Mud thrown up by the wheels of a field robot must not reach its battery and electronics. This wall closes the room at each end, 400 pieces a year, and carries nothing but splashes and small clods.

Measure x from the robot's middle towards the nearer end, and z from the top of the floor. The side walls stand at y ±145.5 mm and meet the floor in an inside radius of 1.5. The battery's holder ends at x 68.3. Openings in the floor for the suspension begin at x 82, and the arms swing as close as x 88. Above, a cross beam presents a wall at x 90, which is flat from z 61.3 upwards. The joints to floor, side walls and beam must be tight.

The wall has to stand on closed floor, yet meet a beam that begins 8 mm beyond the floor's edge. A straight upright can't do both, so the sheet rises at x 80 and folds over at the top into a ledge that ends at x 89.9, 0.1 mm short of the beam.

Its outer face, at x 80.9, is 1.1 mm short of the floor's opening and 7 mm clear of the arms. The ledge's underside lies at z 61.3, just where the beam's wall becomes flat, so the weld doesn't fall on a bend.

With no load to carry, 0.91 mm DC01 is enough. It is laser cut, folded once and stitch welded; the seams are sealed before the powder coat. The lower corners are rounded to 2 mm to clear the radius between floor and side wall.

The part in FreeCAD (millimetres):

```python
"""Bulkhead."""

import math
import FreeCAD as App
import Part
from FreeCAD import Vector

LINER = 0.91
THIN = 1.52
SHEET = 1.9
FLOOR_Z = 128
TUB_Y = 147
CROSS_X = 120
CROSS_Z = 187
CROSS_W = 60
BULKHEAD_X = 80
SEAM = 0.1

INNER_Y, LEDGE_Z = TUB_Y - THIN - SEAM, CROSS_Z + 2 * SHEET + LINER


def make_bulkhead():
    """From the floor to the cross beam. It is stitch welded, and its seams are sealed before the powder. Here z counts from the ground, and the top of the floor is at 129.52."""
    bottom = FLOOR_Z + THIN
    front = CROSS_X - CROSS_W / 2 - SEAM
    # The bend has an inside radius of one sheet thickness
    bend_x, bend_z = BULKHEAD_X + 2 * LINER, LEDGE_Z - 2 * LINER

    def point(x, z):
        return Vector(x, -INNER_Y, z)

    def bend(radius, start, end):
        middle = radius * math.sqrt(0.5)
        return Part.Arc(start, point(bend_x - middle, bend_z + middle), end).toShape()

    outer = [point(BULKHEAD_X, bottom), point(BULKHEAD_X, bend_z)]
    ledge = [
        point(bend_x, LEDGE_Z),
        point(front, LEDGE_Z),
        point(front, LEDGE_Z - LINER),
        point(bend_x, LEDGE_Z - LINER),
    ]
    inner = [point(BULKHEAD_X + LINER, bend_z), point(BULKHEAD_X + LINER, bottom)]
    profile = Part.Face(Part.Wire([
        Part.makeLine(outer[0], outer[1]),
        bend(2 * LINER, outer[1], ledge[0]),
        Part.makeLine(ledge[0], ledge[1]),
        Part.makeLine(ledge[1], ledge[2]),
        Part.makeLine(ledge[2], ledge[3]),
        bend(LINER, ledge[3], inner[0]),
        Part.makeLine(inner[0], inner[1]),
        Part.makeLine(inner[1], outer[0]),
    ]))
    bulkhead = profile.extrude(Vector(0, 2 * INNER_Y, 0))

    corners = [
        e for e in bulkhead.Edges
        if abs(e.CenterOfMass.z - bottom) < 1e-4 and abs(abs(e.CenterOfMass.y) - INNER_Y) < 1e-4
    ]
    return bulkhead.makeFillet(2, corners)


result = make_bulkhead()
Part.show(result)
```
